This is the front shell of a network socket. Depths run from its face, heights from its underside, in mm.

- Plug: standard RJ45, 11.68 x 6.6, latch down, base 5.8 high. Holds 50 N.
- Panel: cut-out 14.7 x 19.3, lower edge 2 high, front surface 8.5 deep, 1.5 to 1.6 thick. Snaps in from behind; a finger frees it with under 20 N.
- Contacts: eight sprung tips, 0.45 wide at 1.02 pitch, rest 13.7 high at 2.4 deep, rising forward at 32 degrees.
- Their carrier: slides in from behind, 11.1 wide, 13.8 to 16.9 high, and down to 11 from 16.5 deep back. Two hooks, 6.75 off centre, end 18.45 deep and 17.85 high.
- Board: 14.5 x 18.9, rests 20.8 deep and from 1.25 high, pushes forward with 100 N. Eight terminal tails stand 0.8 out of its front, in rows of four 3.75 and 17.65 high, up to 6.05 off centre.
- Rear cover: barbs grip both sides, 15.9 deep, 9.1 high. They sit on stepped tabs, 7.4 to 8.5 off centre, that reach forward to 14.8 deep between 4.3 and 11.2 high, and to 17.7 deep from there up to 16.6 high. A notch in its top front edge, 14.6 wide and 1.6 deep, takes a tongue of the shell.

Indoors, UL 94 V-0. 1,000,000 a year.

The panel latch must bend at every fitting, so I mould it and the shell in one from PC V0. The arm is about 1.05 thick near its root and stands on two cheeks. Its lip and a fixed lug below hold the web from the front, and side steps 1.7 behind them hold it from the back.

The mould opens along the plug's axis with 0.5 degree of draft, and slides form the outer catches. The plug's latch needs shoulders that face backward. I leave its way open to the rear, so the core forms them. They are 1.0 high, 1.12 wide and 2.4 long, and 50 N shears them at about 9 MPa.

Behind the face, a comb with slots 0.6 wide keeps the 0.45 tips apart, and a 32 degree ledge carries them. Windows in the top and sides take the carrier's hooks and the cover's barbs. The rear face bears the board above and below.

CAD program (FreeCAD, mm):

```python
"""Housing, the front shell. Springs are the contacts, the holder is their carrier, lances are its hooks, and the block is the rear cover."""

import FreeCAD as App
import Part
from FreeCAD import Vector
from math import atan, cos, pi, radians, sin, sqrt, tan

DRAFT, SHUT_DRAFT = 0.5, 3  # the mould opens along y, the plug's axis; the steeper draft is for faces where its halves shut on each other
SLOPE = tan(radians(DRAFT))
PLAY, CLICK = 0.1, 0.2  # a side, at sliding faces; behind a catch
WALL, FACE_T = 1.1, 1.2
NOSE_W, NOSE_H, NOSE_L, NOSE_Z = 14.5, 16, 10.1, 2
NOSE_TOP = NOSE_Z + NOSE_H
CATCH_Y = 8.4  # backs of the latch's lip and of the fixed lug
LUG_W, LUG_H, LUG_Y = 10, 1.3, 4.5
WIDTH, HEIGHT, CORNER_R, SIDE_R, EDGE_R = 17, 21.4, 1.0, 0.5, 0.3
SEAM_Y, FLANGE_Y = 20.8, 18.7
RAMP_Y, RAMP_END = 17, 20.1
TONGUE_W, TONGUE_L = 14.4, 1.5
LATCH_Y, ROOT_Y, LATCH_W, LATCH_TIP_W = 5.8, 15.5, 11.1, 10.6
LATCH_Z, LIP_H, LIP_R = 20.1, 0.7, 1.2  # the arm's underside at its root
CAM_Z, CAM_ANGLE = 20.45, 45  # the tip slopes from here up, so that the edge of a 19.3 cut-out presses it down
HOLLOW_W = LATCH_TIP_W - 2 * WALL  # between the latch's cheeks, which are a full wall thick
LATCH_T, ROOT_R, ARCH_R = 1.05, 0.7, 1.0
WINDOW_W, WINDOW_Y = 2.0, 15.9
ROOM_W, UPPER_ROOM_W, ROOF_Z, STEP_Y = 12.1, 14.7, NOSE_TOP - WALL, NOSE_L + WALL
FLOOR_Z, CHANNEL_W, CHANNEL_Z, CORING_W = NOSE_Z + WALL, 11.3, 13.7, 1.7
PORT_W, PORT_H, PORT_L, PORT_Z = 11.9, 6.8, 8.8, 5.7
PORT_TOP = PORT_Z + PORT_H
KEY_W, NOTCH_W, NOTCH_Z, NOTCH_L = 6.3, 4.06, 2.35, 2.0  # slots for the plug's latch
KEY_Z, SHOULDER_Z = 3.1, 4.1  # a thinner floor won't fill, so floor and catch are raised a little and the notch slopes up
SHOULDER_L = 2.4  # the standard's catch, which leaves a latched plug 0.5 of play
KEY_TOP, KEY_L = 8.4, 13
PITCH = 1.02
PIN_X = [(k - 3.5) * PITCH for k in range(8)]  # contacts 1 to 8
OPENING_W, OPENING_Z, REAR_Y = 8.6, 10, PORT_L + FACE_T  # the springs' way through the cavity's rear wall and roof
COMB_SLOT, TOOTH_H, COMB_LEAN, LEDGE_Y = 0.6, 0.85, 0.3, 3.2  # the comb holds the springs' tips over their whole stroke
STRIP_T, BEND_R = 0.4, 1.4  # the radius is that of the strip's middle
CROWN_Y, CROWN_Z, RAMP_ANGLE = 7, 11.15, 32  # the crown's underside, which rides on the flat of the plug's blade
LANCE_W = 1.0
LANCE_END = FLANGE_Y - 0.25
LANCE_CATCH = 17.5
BOARD_W = 14.5
BOARD_PLAY = 0.15
BANK_T = 4.3
BANK_GAP = 9.6
BANK_Z = [HEIGHT / 2 + side * (BANK_GAP + BANK_T) / 2 for side in (-1, 1)]
TAB_Y, TAB_Z, TAB_STEP_Y, TAB_STEP_Z, TAB_TOP = 14.8, 4.3, 17.7, 11.2, 16.6
TAB_X = BOARD_W / 2 + BOARD_PLAY
BARB_L = 1.3
BARB_W = 3.2
BARB_Z = 9.1
IDC_TAIL = 0.8


def section(x, y, z, w, h, r=0):
    """A rectangular wire across y, centred on x and z, with corners of radius r."""
    a, b = w / 2, h / 2
    corners = [(1, 1), (-1, 1), (-1, -1), (1, -1)]
    if not r:
        points = [Vector(x + i * a, y, z + j * b) for i, j in corners]
        return Part.makePolygon(points + points[:1])
    k = r * (1 - sqrt(0.5))
    arcs = []
    for i, j in corners:
        arc = [
            Vector(x + i * a, y, z + j * (b - r)),
            Vector(x + i * (a - k), y, z + j * (b - k)),
            Vector(x + i * (a - r), y, z + j * b),
        ]
        arcs.append(arc if i * j > 0 else arc[::-1])
    edges = []
    for n, arc in enumerate(arcs):
        edges.append(Part.Arc(*arc).toShape())
        edges.append(Part.LineSegment(arc[2], arcs[(n + 1) % 4][0]).toShape())
    return Part.Wire(edges)


def prism(w, z0, z1, big, small, x=0, r=0, at=None, draft=DRAFT):
    """A drafted bar along y, from its big end to its small one; w, z0 and z1 hold at y = at, or at the big end."""
    way = 1 if small > big else -1
    if at is None:
        at = big
    ends = []
    for y in (big, small):
        grow = way * (at - y) * tan(radians(draft))
        ends.append(section(x, y, (z0 + z1) / 2, w + 2 * grow, z1 - z0 + 2 * grow, r + grow if r else 0))
    return Part.makeLoft(ends, True, True)


def profile(points, x0=-WIDTH, x1=WIDTH):
    """A side outline of (y, z) points, extruded from x0 to x1."""
    outline = [Vector(x0, y, z) for y, z in points]
    return Part.Face(Part.makePolygon(outline + outline[:1])).extrude(Vector(x1 - x0, 0, 0))


def round_front(bar):
    """Rounds the edges of a bar's front face."""
    front = min(bar.Faces, key=lambda f: f.CenterOfMass.y)
    return bar.makeFillet(EDGE_R, front.Edges)


def ramp_z(y, off=0):
    """Height of the underside of the springs' ramps, or of a plane that lies off above it."""
    a, r = radians(RAMP_ANGLE), BEND_R + STRIP_T / 2
    return CROWN_Z + r - (r - off) / cos(a) + (CROWN_Y - y) * tan(a)


def tab_outline(gap=0, lean=0):
    """The block's stepped side tab: gap larger all round, and drafted by lean toward its tip."""
    low, step, top = TAB_Z - gap, TAB_STEP_Z + gap, TAB_TOP + gap
    return [(SEAM_Y, low), (TAB_Y - gap, low + lean), (TAB_Y - gap, step - lean), (TAB_STEP_Y - gap, step), (TAB_STEP_Y - gap, top - lean), (SEAM_Y, top)]


def comb():
    """Behind the face: a ledge up which the springs' tips slide to their preload, a wall that leans as they swing, and teeth on both"""
    half, nose, side = COMB_SLOT / 2, LEDGE_Y - 0.8, PIN_X[-1] + PITCH
    ledge = [(LEDGE_Y, PORT_TOP + PLAY), (nose, ramp_z(nose)), (FACE_T, ramp_z(FACE_T)), (FACE_T + COMB_LEAN, NOSE_TOP - WALL / 2)]
    teeth = [(LEDGE_Y, ramp_z(nose) - PLAY), (FACE_T + TOOTH_H, ramp_z(FACE_T) + PLAY), (FACE_T + COMB_LEAN + TOOTH_H, NOSE_TOP - WALL / 2)]
    frame = [(0, NOSE_TOP - WALL / 2), (0, PORT_TOP), (LEDGE_Y, PORT_TOP)]
    # slots with flared mouths
    slot = [(half - 0.02, FACE_T), (half, nose), (half + PLAY, LEDGE_Y), (-half - PLAY, LEDGE_Y), (-half, nose), (0.02 - half, FACE_T)]
    body = profile(frame + teeth, -side, side)
    for x in PIN_X:
        outline = Part.makePolygon([Vector(x + u, v, PORT_TOP) for u, v in slot + slot[:1]])
        body = body.cut(Part.Face(outline).extrude(Vector(0, 0, NOSE_H)))
    return body.fuse(profile(frame + ledge, -side, side)).removeSplitter()


def housing_room():
    """All that is hollowed out of the housing from behind"""
    tails = SEAM_Y - IDC_TAIL - 3 * PLAY
    # the springs' opening in the cavity's rear wall and roof
    room = prism(OPENING_W, KEY_TOP, ROOF_Z - WALL, REAR_Y, FACE_T, at=LEDGE_Y, draft=SHUT_DRAFT)
    room = room.cut(profile([(0, PORT_TOP), (LEDGE_Y, PORT_TOP), (PORT_L, OPENING_Z), (REAR_Y, OPENING_Z - PLAY), (REAR_Y, 0), (0, 0)]))
    # rear room, and the ways of the holder and its lances
    room = room.fuse(prism(ROOM_W, FLOOR_Z, ROOF_Z, SEAM_Y, REAR_Y, r=EDGE_R, at=NOSE_L))
    room = room.fuse(prism(UPPER_ROOM_W, CHANNEL_Z, ROOF_Z, SEAM_Y, STEP_Y, at=NOSE_L))
    room = room.fuse(prism(CHANNEL_W, CHANNEL_Z, ROOF_Z, SEAM_Y, FACE_T, at=NOSE_L))
    room = room.removeSplitter().cut(comb())
    for side in (-1, 1):
        room = room.fuse(prism(LANCE_W + 3 * PLAY, CHANNEL_Z + WALL, LANCE_CATCH, SEAM_Y, LANCE_END, x=side * (UPPER_ROOM_W - LANCE_W - 3 * PLAY) / 2, at=FLANGE_Y))
    # walled way for the plug's latch and nose, behind the two shoulders
    room = room.cut(prism(ROOM_W - 2 * CORING_W, NOSE_Z, KEY_TOP, REAR_Y, KEY_L))
    room = room.fuse(prism(KEY_W, KEY_Z, PORT_Z + PLAY, SEAM_Y, SHOULDER_L, at=SHOULDER_L))
    room = room.fuse(prism(KEY_W, KEY_Z, KEY_TOP, SEAM_Y, PORT_L, at=SHOULDER_L))
    room = room.removeSplitter()
    for side in (-1, 1):  # coring under the cavity's ledges
        x, top = side * (ROOM_W - CORING_W) / 2, PORT_Z - WALL
        room = room.fuse(prism(CORING_W, FLOOR_Z, top, REAR_Y, FACE_T, x=x, r=EDGE_R, at=NOSE_L))
        # its outer lower corner runs on along the rear room in one piece
        middle_z = (FLOOR_Z + top) / 2
        corner = Part.makeBox(WIDTH, SEAM_Y + 1, middle_z, Vector(x if side > 0 else x - WIDTH, 0, 0))
        long_coring = prism(CORING_W, FLOOR_Z, top, SEAM_Y, FACE_T, x=x, r=EDGE_R, at=NOSE_L)
        room = room.cut(corner).fuse(long_coring.common(corner))
    room = room.removeSplitter()
    for z in BANK_Z:  # room for the terminals' tails
        room = room.fuse(prism(2 * TAB_X, z - 0.7, z + 0.7, SEAM_Y, tails, r=EDGE_R))
    return room.removeSplitter()


def latch_plan(back, rise):
    """The latch's outline from above, at a height of rise over the roof; its sides are drafted and its front corners round."""
    flare = (LATCH_W - LATCH_TIP_W) / 2 / (back - LATCH_Y)
    a, inset, corner_r = atan(flare), rise * SLOPE, 0.8
    r = corner_r - inset
    x, y = LATCH_TIP_W / 2 + corner_r * flare - corner_r / cos(a), LATCH_Y + corner_r
    mid = (pi / 2 + a) / 2
    points = [
        (LATCH_TIP_W / 2 + (back - inset - LATCH_Y) * flare - inset / cos(a), back - inset),
        (x + r * cos(a), y - r * sin(a)),
        (x + r * cos(mid), y - r * sin(mid)),
        (x, y - r),
    ]
    right = [Vector(u, v, ROOF_Z + rise) for u, v in points]
    left = [Vector(-u, v, ROOF_Z + rise) for u, v in points]
    curves = [
        Part.LineSegment(right[0], right[1]),
        Part.Arc(right[1], right[2], right[3]),
        Part.LineSegment(right[3], left[3]),
        Part.Arc(left[3], left[2], left[1]),
        Part.LineSegment(left[1], left[0]),
        Part.LineSegment(left[0], right[0]),
    ]
    return Part.Wire([c.toShape() for c in curves])


def mounting_latch():
    """An arm on two cheeks. Its sloping tip and the ramp of its lip lead it under the panel's edge."""
    back, front, foot = FLANGE_Y + 2 * EDGE_R, LATCH_Y - PLAY, ROOT_Y - WALL
    knee = (LATCH_Y + (HEIGHT - CAM_Z) / tan(radians(CAM_ANGLE)), HEIGHT)
    plan = Part.makeLoft([latch_plan(back, 0), latch_plan(back, HEIGHT + LIP_H - ROOF_Z + 1)], True, True)
    outline = [
        (CATCH_Y, HEIGHT),
        (CATCH_Y, HEIGHT + LIP_H),
        (CATCH_Y - EDGE_R, HEIGHT + LIP_H),
        knee,
        (front, CAM_Z - PLAY),
        (front, LATCH_Z + (ROOT_Y - front) * SLOPE),
        (ROOT_Y, LATCH_Z),
        (ROOT_Y, NOSE_TOP),
        (foot, NOSE_TOP),
        (foot, ROOF_Z),
        (back, ROOF_Z),
        (back, HEIGHT - 0.02),
    ]
    points = [Vector(-WIDTH, y, z) for y, z in outline]
    arc = Part.Arc(points[-1], Vector(-WIDTH, ROOT_Y - ROOT_R, LATCH_Z + LATCH_T), points[0])
    side = Part.Face(Part.Wire([arc.toShape()] + Part.makePolygon(points).Edges)).extrude(Vector(2 * WIDTH, 0, 0))
    for corner, r in ((knee, LIP_R), ((ROOT_Y, LATCH_Z), ROOT_R), ((ROOT_Y, NOSE_TOP), ROOT_R)):
        spot = Vector(0, *corner)
        edge = min(side.Edges, key=lambda e: e.CenterOfMass.distanceToPoint(spot))
        side = side.makeFillet(r, [edge])
    arm = plan.common(side)
    edges = [e for e in arm.Edges if e.Length > 3 and abs(e.CenterOfMass.x) > HOLLOW_W / 2 and e.CenterOfMass.z > HEIGHT - 0.5]
    arm = arm.makeFillet(EDGE_R, edges)
    return arm.cut(prism(HOLLOW_W, ROOF_Z - ARCH_R, LATCH_Z, front, back, r=ARCH_R, at=ROOT_Y))


latch, room = mounting_latch(), housing_room()
flange = prism(WIDTH, 0, HEIGHT, SEAM_Y, RAMP_Y - 1, r=CORNER_R).common(
    profile([(SEAM_Y, 0), (RAMP_END, 0), (RAMP_Y, NOSE_Z), (RAMP_Y, FLOOR_Z), (FLANGE_Y - 0.2, FLOOR_Z), (FLANGE_Y, HEIGHT), (SEAM_Y, HEIGHT)])
)
flange = flange.makeFillet(EDGE_R, [e for e in flange.Edges if e.CenterOfMass.y < FLANGE_Y + PLAY and e.CenterOfMass.z > PORT_Z])
lug = prism(LUG_W, NOSE_Z - LUG_H, NOSE_Z + SIDE_R, CATCH_Y, LUG_Y).cut(
    profile([(LUG_Y, NOSE_Z + PLAY), (CATCH_Y - 1, NOSE_Z - LUG_H), (LUG_Y, NOSE_Z - LUG_H)])
)

# body, whose front faces are the panel stops, and nose
middle = NOSE_L / 2
body = round_front(prism(WIDTH - 2 * (SEAM_Y - middle) * SLOPE, NOSE_Z, NOSE_TOP, SEAM_Y, NOSE_L, r=SIDE_R, at=middle))
nose = round_front(prism(NOSE_W, NOSE_Z, NOSE_TOP, STEP_Y, 0, r=SIDE_R, at=middle))
housing = body.fuse(nose).removeSplitter()
# windows for the holder's lances
for side in (-1, 1):
    corner = Vector(side * (UPPER_ROOM_W - WINDOW_W) / 2 - WINDOW_W / 2, WINDOW_Y, ROOF_Z)
    housing = housing.cut(Part.makeBox(WINDOW_W, FLANGE_Y - WINDOW_Y, 2 * WALL, corner))
tongue = prism(TONGUE_W, HEIGHT - WALL, HEIGHT, SEAM_Y, SEAM_Y + TONGUE_L)
for part in (flange, latch, lug, tongue):
    housing = housing.fuse(part).removeSplitter()
# plug cavity, latch slot and notch
notch = [(0, NOTCH_Z), (NOTCH_L, KEY_Z - (SHOULDER_L - NOTCH_L) * SLOPE), (SHOULDER_L, KEY_Z), (SHOULDER_L, PORT_Z), (0, PORT_Z)]
housing = housing.cut(prism(PORT_W, PORT_Z, PORT_TOP, 0, PORT_L, at=PORT_L))
housing = housing.cut(prism(KEY_W, SHOULDER_Z, PORT_Z + 1, 0, SHOULDER_L, at=SHOULDER_L))
housing = housing.cut(profile(notch, -NOTCH_W / 2, NOTCH_W / 2))
housing = housing.cut(room).removeSplitter()
# recesses for the block's tabs; a window in each takes the barb
housing = housing.cut(profile(tab_outline(PLAY), TAB_X - PLAY, WIDTH))
housing = housing.cut(profile(tab_outline(PLAY), -WIDTH, PLAY - TAB_X))
barb_h = BARB_W + 2 * CLICK
housing = housing.cut(Part.makeBox(WIDTH, PLAY + BARB_L, barb_h, Vector(-WIDTH / 2, TAB_Y - PLAY, BARB_Z - barb_h / 2)))

result = housing.removeSplitter()
Part.show(result)
```
